On a steered wheel unit, a pinion and an encoder gear walk round a fixed toothed ring. Fingers and loose cables must stay out of both meshes. Radii and angles are about the steering axis, heights from the top of the 12 mm plate that carries the gears and the guard.

- Pinion: 64 mm over its teeth, at radius 134 mm and 135°, teeth from 4 to 26 mm high.
- Encoder gear: 54 mm over its teeth, at radius 129 mm and 45°, teeth from 10 to 20 mm high.
- Ring: 212 mm over its teeth, 5 to 25 mm high.
- A fixed plate covers both meshes at 38 mm. At its narrowest it ends at radius 130 mm. A stop hangs from it at radius 120 mm, down to 28 mm, and sweeps over the guard.
- The guard goes on after the gears.
- No load but a knock by hand.
- 240 a year, with no money for a mould.

Height is the tight dimension: the pinion's teeth reach 26 mm and the stop passes at 28 mm. Under the stop the guard is 27 mm high and leaves the pinion open on top, since no roof would fit there. The lower encoder gear gets a pocket with a 5.5 mm roof.

At that height alone, the 11 mm gap under the fixed plate would let a finger or a loose cable reach the meshes: ISO 13857 asks for 100 mm behind a slot of that height, and where the plate ends at radius 130 mm there are only 24 mm. So a rim stands on the guard, from radius 107.5 to 110.5 mm and 36 mm high. It lies 1.5 mm inside the path of the stop, which is 16 mm across, and leaves only 2 mm under the fixed plate and 1 mm over the pinion's teeth. The ring goes on after the guard and passes the rim by 1.5 mm. Above its teeth the ring is 200 mm across, so a way 7.5 mm wide stays open round the rim's ends; ISO 13857 asks for 20 mm there, and both gears lie at least that far in.

Outside the rim the pinion's top stays open. A fingertip pressed on its turning teeth can't reach the mesh, but can be pinched against the rim, so the steering must be switched off before anyone reaches in. A thin loose cable can still slip in round the rim's ends or between the pinion's teeth, so every cable nearby must be tied down.

Both gears have 1.5 mm of room all round, behind walls of 4.5 and 2.5 mm. A curved band joins them and follows the ring 2 mm off its teeth, so each nip is closed on both sides.

Everything opens downward or straight through, so the guard drops on over the fitted gears. Three M4 screws sit in 10 mm pockets, well below the stop. The shape is awkward to mill and nothing loads it, so it is powder printed in PA12, which needs no tool.

The part in FreeCAD (millimetres):

```python
"""Gear guard. Walls in the pinion and the encoder's gear, with a rim up to 2 mm under the fixed plate, and hugs the ring on both sides of each nip.
z = 0 is the floor; the top of the plate that carries the gears lies at z = 212."""

import math
import FreeCAD as App
import Part
from FreeCAD import Vector


def polar(radius, angle, centre=(0, 0)):
    return (centre[0] + radius * math.cos(math.radians(angle)), centre[1] + radius * math.sin(math.radians(angle)))


CLEARANCE = {3: 3.4, 4: 4.5, 5: 5.5, 6: 6.6, 8: 9, 10: 11, 12: 13.5, 16: 17.5}
WASHER = {4: (4.3, 9, 0.8), 5: (5.3, 10, 1), 6: (6.4, 12, 1.6), 8: (8.4, 16, 1.6)}  # ISO 7089
PLATE_Z = 200
PLATE_T = 12
PLATE_LOBE = 38
PLATE_TOP = PLATE_Z + PLATE_T
MODULE = 2
RING_TEETH = 104
PINION_TEETH = 30
ENCODER_TEETH = 25
PINION_ANGLE, ENCODER_ANGLE = 135, 45
PINION_AT = polar(MODULE * (RING_TEETH + PINION_TEETH) / 2, PINION_ANGLE)
ENCODER_AT = polar(MODULE * (RING_TEETH + ENCODER_TEETH) / 2, ENCODER_ANGLE)
ENCODER_GEAR_Z = (13, 22, 32)
GUARD_R, GUARD_TOP, GUARD_FLOOR, GUARD_ANGLES, GUARD_PLAY = (108, 122), 239, 9, (25, 90, 155), 1.5
GUARD_HOLES = [polar(sum(GUARD_R) / 2, angle) for angle in GUARD_ANGLES]
GUARD_RIM, GUARD_RIM_TOP = (107.5, 110.5), 248  # between the ring's teeth and the stop's path


def disc(d, z0, z1, spot=(0, 0)):
    return Part.makeCylinder(d / 2, z1 - z0, Vector(spot[0], spot[1], z0))


def slot_arc(radius, width, z0, z1):
    """A slot with round ends along an arc about the z axis, from the first guard angle to the last."""
    start, end = GUARD_ANGLES[0], GUARD_ANGLES[-1]
    middle = (start + end) / 2
    inner, outer = radius - width / 2, radius + width / 2

    def arc(*points):
        return Part.Arc(*[Vector(x, y, z0) for x, y in points]).toShape()

    wire = Part.Wire([
        arc(polar(outer, start), polar(outer, middle), polar(outer, end)),
        arc(polar(outer, end), polar(width / 2, end + 90, polar(radius, end)), polar(inner, end)),
        arc(polar(inner, end), polar(inner, middle), polar(inner, start)),
        arc(polar(inner, start), polar(width / 2, start - 90, polar(radius, start)), polar(outer, start)),
    ])
    return Part.Face(wire).extrude(Vector(0, 0, z1 - z0))


pinion, gear = (MODULE * (teeth + 2) + 2 * GUARD_PLAY for teeth in (PINION_TEETH, ENCODER_TEETH))

guard = slot_arc(sum(GUARD_R) / 2, GUARD_R[1] - GUARD_R[0] - 0.2, PLATE_TOP, GUARD_TOP)
guard = guard.fuse(disc(2 * PLATE_LOBE, PLATE_TOP, GUARD_TOP, PINION_AT))
guard = guard.fuse(disc(gear + 5, PLATE_TOP, GUARD_TOP, ENCODER_AT)).removeSplitter()
guard = guard.cut(disc(pinion, PLATE_TOP, GUARD_TOP, PINION_AT))
guard = guard.cut(disc(2 * GUARD_R[0], PLATE_TOP, GUARD_TOP))
for spot in GUARD_HOLES:
    guard = guard.cut(disc(CLEARANCE[4], PLATE_TOP, GUARD_TOP, spot))

# the rim bridges the pinion, and keeps fingers out of both meshes
rim = slot_arc(sum(GUARD_RIM) / 2, GUARD_RIM[1] - GUARD_RIM[0], GUARD_TOP, GUARD_RIM_TOP)
guard = guard.fuse(rim).removeSplitter()

guard = guard.cut(disc(gear, PLATE_TOP, PLATE_Z + ENCODER_GEAR_Z[2] + GUARD_PLAY, ENCODER_AT))
for spot in GUARD_HOLES:
    guard = guard.cut(disc(WASHER[4][1] + 1, PLATE_TOP + GUARD_FLOOR, GUARD_RIM_TOP, spot))

result = guard.removeSplitter()
Part.show(result)
```
